Grease from a ball screw must not reach a wafer that is handled nearby, so the screw drive needs a removable cover, 100 a year. With the screw's axis as datum, the drive runs from an end plate at x = −267 mm to a motor mount at x = 0. Supports at z = 18 mm have M2.5 threads at x = −35 and −262, y = −5.5 mm. The carrying plate's rear edge is at y = 32 mm, from z = −12 to −21 mm, with M2.5 threads at z = −15 mm and x = −249, −134 and −19 mm. Inside, a nut bracket travels, up to 10.5 mm high from y = −16 to 13 mm, and fixed blocks reach y = −20 mm at z = 6 mm. On the front side a moving plate, its top at z = 0, reaches beneath the cover as far as y = −21 mm. It slides along x, 78 mm each way from the middle of its travel, where it spans x = −307 to −2 mm. The cover comes off for yearly greasing.

One folded strip can close the back, the top and most of the front, so I laser-cut it from 1 mm 5052-H32 and give it two bends with 1 mm inside radius. It is 264.8 mm long, with 0.2 mm to the end plate and 2 mm to the motor mount.

The rear wall overlaps the carrying plate's edge by 6 mm, where three screws hold it. The roof rests on the two supports at z = 18 mm.

The front can't be closed fully, because a plate slides along under it. I slope it down at 50° for 19 mm. It ends about 3.6 mm above the moving plate and overlaps its edge by about as much, so grease has no straight way up. But when the plate is at the end of its travel away from the motor, the 78 mm of the front next to the motor mount are open down to the carrying plate, about 15.6 mm high. Grease flung off the screw can leave there at a low angle, so surplus grease must be wiped off at each greasing. The slope still clears the nut bracket and the fixed blocks by about 1.4 mm or more. All five screw holes are 3.2 mm, which gives M2.5 screws some play for the folds.

The part in build123d (millimetres):

```python
"""X cover."""

import math
from build123d import *

def grid(xs, ys):
    return [(x, y) for x in xs for y in ys]


def row(count, pitch, middle=0):
    return [middle + (k - (count - 1) / 2) * pitch for k in range(count)]


SHEET = 1
BEND_R = 1
DRIVE_L, SEAT, ROOF, DRIVE_BACK = 267, -12, 18, 32
X_COVER_SCREWS = grid((-35, -262), [-5.5])
COVER_X, COVER_HOLE = (-DRIVE_L + 0.2, -2), 3.2
SLOPE_Y, SLOPE_ANGLE, SLOPE_L = -12, 50, 19
X_COVER_REAR = grid(row(3, 115, -134), [SEAT - 3])
X_COVER_PATH = [(DRIVE_BACK + SHEET / 2, SEAT - 6), (DRIVE_BACK + SHEET / 2, ROOF + SHEET / 2), (SLOPE_Y, ROOF + SHEET / 2),
                (SLOPE_Y - SLOPE_L * math.cos(math.radians(SLOPE_ANGLE)), ROOF + SHEET / 2 - SLOPE_L * math.sin(math.radians(SLOPE_ANGLE)))]


def facing(way, level, points):
    """Places on the face that looks along way ("+x" to "-z"); the points give the other two axes."""
    k, sign = "xyz".index(way[1]), int(way[0] + "1")
    return [Plane((*p[:k], level, *p[k:2]), z_dir=[sign * (n == k) for n in range(3)]).location for p in points]


def strip(path):
    """The section of a folded sheet from its middle line."""
    with BuildSketch() as section:
        with BuildLine():
            FilletPolyline(*path, radius=BEND_R + SHEET / 2)
        trace(line_width=SHEET)
    return section.sketch


DOWN = (Align.CENTER, Align.CENTER, Align.MAX)


def sunk(d, depth):
    Cylinder(d / 2, depth, align=DOWN, mode=Mode.SUBTRACT)


with BuildPart() as cover:
    with BuildSketch(Plane.YZ.offset(COVER_X[0])):
        add(strip(X_COVER_PATH))
    extrude(amount=COVER_X[1] - COVER_X[0], dir=(1, 0, 0))
    with Locations(facing("+z", ROOF + SHEET, X_COVER_SCREWS) + facing("+y", DRIVE_BACK + SHEET, X_COVER_REAR)):
        sunk(COVER_HOLE, SHEET)

result = cover.part
```
